- Job: the open-topped body of a 14.8 kg benchtop oven. It carries everything else.
- Datum: centre of the footprint, underside of the floor; x right, y rearward.
- Lid: 674 x 450, closing at z 93. It rests at the front only, and air must enter below its sides.
- Hinges: two M4 each, at x ±232 ±12.5, z 80.5 on the rear face (y 225). Stiffeners behind take 9 N m each.
- Inner pan: 667.6 wide. Its front and rear upstands, at y ±207 to 208, end at z 91.8 and 90.8.
- Control box: joins at the front (y -225) from x 140 to 335 and reaches 62 forward, its left side at 45°. It needs a floor, a right wall and air from below.
- Mains inlet: body 49 x 27.5 at x 292, z 43 in the rear; two M3, 40 apart vertically.
- Feet: M4 at (±317, ±207).
- Service cover: 500 x 384, centred at x 64; eight M4 on a 482 x 366 rectangle.
- 2,000 a year.

Everything meets at flat faces, so one folded sheet will do: 1.21 mm DC01, laser-cut, bent on the brake, welded at the corners and powder-coated.

The front wall ends in an 18 mm rim at z 93, where the lid rests. The rear rim stands at 92, which leaves the lid clear. Both rims give the pan's upstands an edge to meet. The side walls stop at 83, leaving a 10 mm air gap under the lid, and small ears close the ends of the rims.

The front wall stops at x 140. From there a tongue of the floor and a longer right wall run forward into the control box, with six 40 x 4 slots for its air.

The service opening is 464 x 348, so the cover laps it by 18 all round. Floor holes of 5.4 take clinch nuts for feet and cover, which gives thin sheet a usable thread. The hinge holes are plain 4.5 clearance, as their threads sit in the stiffeners.

CAD program (build123d, mm):

```python
"""Base shell."""

from math import sqrt
from build123d import *

SHELL = 1.21
BEND_R, SEAM, STUB = 1.2, 0.2, 4  # inside radius; gap at a welded corner; leg of a root bend
CLEAR_M4 = 4.5
CLINCH_M3 = 4.2
CLINCH_M4 = 5.4
WIDTH, DEPTH, HEIGHT = 670, 450, 93
RIGHT, REAR = WIDTH / 2, DEPTH / 2
RIM, SIDE_DROP, REAR_DROP = 18, 10, 1  # the rear rim stays clear of the lid, which rests on the front one
BOX_ROOT, BOX_OUT = 140, 62  # the control box leaves the front wall here, at 45 degrees
FOOT_IN = 18
FEET = [(i * (RIGHT - FOOT_IN), j * (REAR - FOOT_IN)) for i in (-1, 1) for j in (-1, 1)]
COVER_L, COVER_W, COVER_X, COVER_LAP = 500, 384, 64, 18
COVER_HOLES = [(i * (COVER_L - COVER_LAP) / 2, j * (COVER_W - COVER_LAP) / 2)
               for i in (-1, 0, 1) for j in (-1, 0, 1) if i or j]
SLOT_L = 40
SLOT_W = 4
SLOT_PITCH = (55, 12)
HINGE_X = 232
HINGE_PITCH = 25
HINGE_SCREWS = [i * HINGE_X + j * HINGE_PITCH / 2 for i in (-1, 1) for j in (-1, 1)]
INLET_X = 292
INLET_Z = 43
INLET_PITCH = 40
INLET_BODY = (49, 27.5, 20)
PANEL_X = 262
PANEL_Y = -255


def fold(plane, points, sheet, start, end, radius=BEND_R):
    """Folded sheet between two stations; the points go anticlockwise round the outside of its bends."""
    with BuildPart() as folded:
        with BuildSketch(plane.offset(start)) as section:
            with BuildLine():
                Polyline(points)
                offset(amount=sheet, side=Side.LEFT)
            make_face()
            for corner in points[1:-1]:
                fillet(section.vertices().sort_by_distance(corner)[1], radius)
                fillet(section.vertices().sort_by_distance(corner)[0], radius + sheet)
        extrude(amount=end - start)
    return folded.part


r, inset = BEND_R + SHELL, SHELL + SEAM
nose, slant = -REAR - BOX_OUT + inset, BOX_ROOT + inset * sqrt(2)
ear, side, back = HEIGHT - inset, HEIGHT - SIDE_DROP, HEIGHT - REAR_DROP
with BuildPart() as shell:
    with BuildSketch():  # floor, with a tongue under the control box
        Polygon((r - RIGHT, REAR - r), (r - RIGHT, r - REAR), (BOX_ROOT - r, r - REAR),
                (BOX_ROOT - r, STUB - REAR), (slant, STUB - REAR), (slant, -REAR),
                (slant + BOX_OUT - inset, nose), (RIGHT - r, nose), (RIGHT - r, REAR - r), align=None)
        with Locations((COVER_X, 0)):  # service opening
            RectangleRounded(COVER_L - 2 * COVER_LAP, COVER_W - 2 * COVER_LAP, 10, mode=Mode.SUBTRACT)
            with Locations(COVER_HOLES):
                Circle(CLINCH_M4 / 2, mode=Mode.SUBTRACT)
        with Locations(FEET):
            Circle(CLINCH_M4 / 2, mode=Mode.SUBTRACT)
        with Locations((PANEL_X, PANEL_Y)), GridLocations(*SLOT_PITCH, 2, 3):  # air for the controller
            SlotOverall(SLOT_L, SLOT_W, mode=Mode.SUBTRACT)
    extrude(amount=SHELL)
    # rear and front walls with their rims
    add(fold(Plane.YZ, [(REAR - STUB, 0), (REAR, 0), (REAR, STUB)], SHELL, r - RIGHT, RIGHT - r))
    add(fold(Plane.YZ, [(REAR, r), (REAR, back), (REAR - RIM, back)], SHELL, -RIGHT, RIGHT))
    add(fold(Plane.YZ, [(-REAR, STUB), (-REAR, 0), (STUB - REAR, 0)], SHELL, r - RIGHT, BOX_ROOT - r))
    add(fold(Plane.YZ, [(RIM - REAR, HEIGHT), (-REAR, HEIGHT), (-REAR, r)], SHELL, -RIGHT, BOX_ROOT))
    # low side walls, whose ears close the ends of the rims
    add(fold(Plane.XZ, [(-RIGHT, STUB), (-RIGHT, 0), (STUB - RIGHT, 0)], SHELL, r - REAR, REAR - r))
    add(fold(Plane.XZ, [(RIGHT - STUB, 0), (RIGHT, 0), (RIGHT, STUB)], SHELL, r - REAR, -nose))
    for x, front in ((-RIGHT, inset - REAR), (RIGHT - SHELL, nose)):
        with BuildSketch(Plane.YZ.offset(x)) as wall:
            Polygon((front, r), (REAR - inset, r), (REAR - inset, back - inset), (REAR - RIM, back - inset),
                    (REAR - RIM, side), (RIM - REAR, side), (RIM - REAR, ear), (front, ear), align=None)
            ears = wall.vertices().filter_by_position(Axis.Y, side + 1, HEIGHT).sort_by(Axis.X)
            fillet([ears[0], ears[-1]], BEND_R - SEAM)
        extrude(amount=SHELL)
    with BuildSketch(Plane.XZ.offset(-REAR)):
        with Locations([(x, HEIGHT - HINGE_PITCH / 2) for x in HINGE_SCREWS]):
            Circle(CLEAR_M4 / 2)
        with Locations((INLET_X, INLET_Z)):
            RectangleRounded(INLET_BODY[0] + 0.6, INLET_BODY[1] + 0.6, 0.8)
            with GridLocations(0, INLET_PITCH, 1, 2):
                Circle(CLINCH_M3 / 2)
    extrude(amount=SHELL, mode=Mode.SUBTRACT)

result = shell.part
```
